Two aluminium gear cases of a rice transplanter stand side by side, and a turning 27 mm hexagon shaft passes from one to the other. This part closes the gap round the shaft, keeps oil in and mud out, and holds the two bores in line. Each case offers a bore of 47.96 mm, 18 mm deep; the cases' faces are 5 mm apart, and at the bottom of each bore sits a ball bearing that must not be pushed. That leaves 41 mm from bearing to bearing. A separate hanger takes the gear torque. Yearly need: 2,000.

The joint has to be tight and in line without a flange, since there are only 5 mm between the cases. A press fit with retaining compound at both ends does that. Standard 48.3 × 3.2 mm tube of S235 is just over size by name, but the mill may deliver it 0.5 mm thicker or thinner, and at 47.8 mm it would sit loose in the bores. So I take only bars that gauge at least 48.1 mm all round, some 15 six-metre bars a year, saw them to 40 mm and grind 18.5 mm at each end to 48.00 mm. That gives 0.04 mm of interference in the bores. At 80 °C the aluminium has outgrown the steel by 48 × 0.00001 × 60 = 0.03 mm, and the 0.01 mm left is too little to hold oil by itself. The retaining compound sees to that; it is brushed on the tube and not in the bore, so that the surplus stays away from the bearing.

Sharp ends, 0.04 mm larger than the soft bores, would shave them and drop chips beside the bearings. So each end has an outside chamfer, 1 mm long at 15 degrees. Its tip measures 47.46 mm and enters the bore with 0.25 mm free all round; behind it, 16.5 mm of each end are left to grip.

The 3 mm in the middle stay as the mill supplies them. A length of 40 mm in a space of 41 mm leaves half a millimetre at each bearing. The shaft measures 31.2 mm over its corners and the tube's bore is 41.9 mm, so 5.4 mm stay free all round. The piece is powder coated against the mud, with its ground ends masked. Of each ground end 1 mm stays outside its case, so these two bare rings are painted by brush after pressing.

CAD program (build123d, mm):

```python
"""Lay shaft tube."""

import math
from functools import cache, wraps
from types import SimpleNamespace
from build123d import *

O = Vector(0, 0, 0)
UP = (Align.CENTER, Align.CENTER, Align.MIN)
PITCH = {4: 0.7, 5: 0.8, 6: 1, 8: 1.25, 10: 1.5, 12: 1.75, 16: 2}  # metric coarse
STEEL = "mild steel S235"
DARK = "#34363b paint"


def sin(degrees):
    return math.sin(math.radians(degrees))


def tan(degrees):
    return math.tan(math.radians(degrees))


class Sizes(SimpleNamespace):
    def __deepcopy__(self, memo):
        return self


def noted(part, like=None, **sizes):
    """Keeps with a piece the sizes that its programs are written from."""
    sizes = {**(like.sizes.listed if like else {}), **sizes}
    part.sizes = Sizes(**sizes, listed=sizes)
    return part


def drill(holes):
    """Takes the holes out of the piece that is being built."""
    tools = []
    for h in holes:
        tools.append(Solid.make_cylinder(h.d / 2, h.depth, Plane(h.at, z_dir=h.way)))
        if h.kind == "blind":
            tools.append(Solid.make_cylinder((h.d - PITCH[h.d]) / 2, 2 * PITCH[h.d], Plane(h.at + h.way * h.depth, z_dir=h.way)))
    if tools:
        add(tools, mode=Mode.SUBTRACT)


def outline(points):
    """A flat face through corners (x, y) or (x, y, radius)."""
    edges, ends = [], []
    for k, p in enumerate(points):
        a, b, c = (Vector(q[0], q[1]) for q in (points[k - 1], p, points[(k + 1) % len(points)]))
        u, v, r = (a - b).normalized(), (c - b).normalized(), p[2] if len(p) > 2 else 0
        half = math.degrees(math.acos(max(-1, min(1, u.dot(v))))) / 2
        ends.append((b + u * (r / tan(half)), b + v * (r / tan(half))) if r else (b, b))
        if r:
            edges.append(Edge.make_three_point_arc(ends[-1][0], b + (u + v).normalized() * (r / sin(half) - r), ends[-1][1]))
    edges += [Edge.make_line(a[1], b[0]) for a, b in zip(ends, ends[1:] + ends[:1]) if (a[1] - b[0]).length > 1e-6]
    face = Face(Wire(edges))
    return face if face.normal_at().Z > 0 else -face


def oblong(x0, y0, x1, y1, r=0):
    return outline([(x0, y0, r), (x1, y0, r), (x1, y1, r), (x0, y1, r)])


def sawn(section, length, holes=(), mitres=(0, 0)):
    """Stock from z = 0 to length; a mitre moves its cut along z with x."""
    kind, more = section["type"], 0 if mitres == (0, 0) else section.get("w", section.get("d"))
    with BuildPart() as p:
        with BuildSketch(Plane.XY.offset(-more)):
            if kind in ("round", "tube"):
                Circle(section["d"] / 2)
            elif kind == "hex":
                RegularPolygon(section["af"] / 2, 6, major_radius=False)
            elif kind == "polygon":
                add(outline(section["outline"]))
            else:
                add(oblong(-section["w"] / 2, -section["h"] / 2, section["w"] / 2, section["h"] / 2, section["r"]))
            if kind == "tube":
                Circle(section["d"] / 2 - section["wall"], mode=Mode.SUBTRACT)
            if kind == "box":
                RectangleRounded(section["w"] - 2 * section["wall"], section["h"] - 2 * section["wall"], section["r"] - section["wall"], mode=Mode.SUBTRACT)
        extrude(amount=length + 2 * more)
        if more:
            split(bisect_by=Plane(O, z_dir=(-tan(mitres[0]), 0, 1)), keep=Keep.TOP)
            split(bisect_by=Plane((0, 0, length), z_dir=(-tan(mitres[1]), 0, 1)), keep=Keep.BOTTOM)
        drill(holes)
    return noted(p.part, stock=section, length=length, mitres=mitres, holes=holes)


def tube(d, wall):
    return {"type": "tube", "d": d, "wall": wall}


def ring(bore, outside, width):
    with BuildPart() as p:
        Cylinder(outside / 2, width, align=UP)
        Cylinder(bore / 2, width, align=UP, mode=Mode.SUBTRACT)
    return p.part


def piece(make, entry):
    make = wraps(make)(cache(make))
    make.title = " ".join(w.upper() if w[0] == "m" and w[1:2].isdigit() and i else w for i, w in enumerate(make.__name__[5:].split("_"))).replace("X", "x")
    make.title = make.title[0].upper() + make.title[1:]
    make.entry = entry
    return make


def made(material, finish, **more):
    return lambda make: piece(make, {"folder": make.__name__[5:], "material": material, "finish": finish, **more})


PROP_Y = 175
TUBE_D = 48
TUBE_LEAD, LEAD_ANGLE = 1, 15  # chamfer on an end that is pressed in: length and degrees
MAIN_DEEP = 52


def axle_tube(start, end):
    """Its ends are ground to their press fit, and chamfered so that they don't shave the bores."""
    blank, seat = sawn(tube(48.3, 3.2), end - start - 1), 18.5
    ends = [(0, seat), (blank.sizes.length - seat, blank.sizes.length)]
    lean = TUBE_LEAD * tan(LEAD_ANGLE)
    with BuildPart() as p:
        add(blank)
        add([ring(TUBE_D, 50, seat).moved(Pos(0, 0, z)) for z, _ in ends], mode=Mode.SUBTRACT)
        with BuildSketch(Plane.XZ):
            for z, inward in ((0, 1), (blank.sizes.length, -1)):
                add(outline([(TUBE_D / 2 - lean, z), (TUBE_D / 2 + lean, z), (TUBE_D / 2 + lean, z + 2 * inward * TUBE_LEAD)]))
        revolve(axis=Axis.Z, mode=Mode.SUBTRACT)
    return noted(p.part, blank, ends=ends, lead=(TUBE_LEAD, LEAD_ANGLE))


@made(STEEL, DARK)
def make_lay_shaft_tube():
    return axle_tube(MAIN_DEEP + 15, PROP_Y - MAIN_DEEP - 15)


result = make_lay_shaft_tube()
```
